- Keeps water out between a round rubber cable, 10 to 14 mm, and the neck of an outdoor connector (IP68, -40 to +85 °C).
- Datum: the collet's bearing face, plus toward the connector.
- It sits in a plastic collet, inside radius 9.6 at +2.8, 9.5 at -1, 8.7 at -9.1, 7.2 at -10.5.
- The collet is rigid from -1 forward; behind that, fingers close by 2 mm at -9.6.
- Eighteen claws in the collet reach in to radius 8.7 between -1 and 0, then slope back to the wall at +1.5.
- Neck: 21 mm bore, flat seat at +4.7 with a 14.6 mm hole, and a 0.3 mm bead at radius 9.
- The cable is pushed in from the minus side, by hand.
- Seal and collet must stay together when handled.
- 200,000 needed yearly.

Two leaks need closing, along the cable and along the neck, and one silicone piece does both. Silicone stays elastic from -40 to +85 °C.

The bore narrows to 12.4 mm only from -8.8 to -6, where the fingers can give. A 14 mm cable stretches this land by 13%; for a thin one, the fingers close it to an estimated 8.5 mm. Inside the rigid hub the bore is at least 14.2 mm, so the cable does not jam there. A cone from 14.4 mm leads the jacket in.

The foot is 21 mm across and 2.4 mm thick. Between hub and seat it finds 1.9 mm, so it is squeezed 0.5 mm, and 0.8 mm over the bead.

A groove round the body snaps over the claws, which keeps the seal in the collet. The piece is compression moulded and parted at the foot's shoulder, so no flash crosses a sealing face. The groove strips off the steel.

The model, in FreeCAD:

```python
"""Cable seal."""

import FreeCAD as App
import Part
from FreeCAD import Vector

edge = 0.25
lean = 0.1
neck_bore = 21
cable_hole = 14.6
ring_t = 1
hub_l = 2.8
finger_t = 0.9
knee_t = 0.7
root_r, knee_r, knee_z, tip_r, tip_z = 10.4, 9.4, -9.6, 7.1, -11
seal_id, seal_from, foot_l = 12.4, -10, 2.4  # for cables of 10 to 14: the bore stretches over the thickest and closes to about 8.5
land_from, land_to = -8.8, -6  # the bore is narrow only where the fingers can give
claw_r = 8.7


def half(*corners):
    """A half section through (radius, z) corners."""
    points = [Vector(r, 0, z) for r, z in corners]
    return Part.Face(Part.makePolygon(points + points[:1]))


def turned(section):
    """The solid of a half section turned about the z axis."""
    return section.revolve(Vector(0, 0, 0), Vector(0, 0, 1), 360)


def collet_room():
    """The collet's inside, which the seal fills."""
    return turned(half((0, hub_l), (root_r - finger_t + lean, hub_l), (root_r - finger_t, -ring_t), (knee_r - knee_t, knee_z + 0.5),
                       (tip_r + lean, tip_z + 0.5), (tip_r, tip_z), (0, tip_z)))


def claw(start=-ring_t):
    """The section of a claw in the collet's hub, and of the seal's groove."""
    return half((claw_r, start), (root_r - edge, start), (root_r - edge, hub_l - edge), (claw_r, 0))


def seal_room():
    """The seal's bore beyond its entry cone: the land that grips the cable, then clear of the cable inside the rigid hub."""
    end = hub_l + foot_l
    return turned(half((0, land_from), (seal_id / 2, land_from), (seal_id / 2, land_to), (tip_r, -ring_t), (cable_hole / 2, end), (0, end)))


foot, end = neck_bore / 2, hub_l + foot_l
seal = collet_room()
seal = seal.cut(Part.makeCylinder(root_r, seal_from - tip_z + 1, Vector(0, 0, tip_z - 1)))
seal = seal.cut(turned(claw()))
seal = seal.fuse(turned(half((0, hub_l), (foot, hub_l), (foot, end - 2 * edge), (foot - 2 * edge, end), (0, end)))).removeSplitter()
seal = seal.cut(turned(half((0, seal_from), (tip_r + lean, seal_from), (seal_id / 2, land_from), (0, land_from))))
seal = seal.cut(seal_room())

result = seal.removeSplitter()
Part.show(result)
```
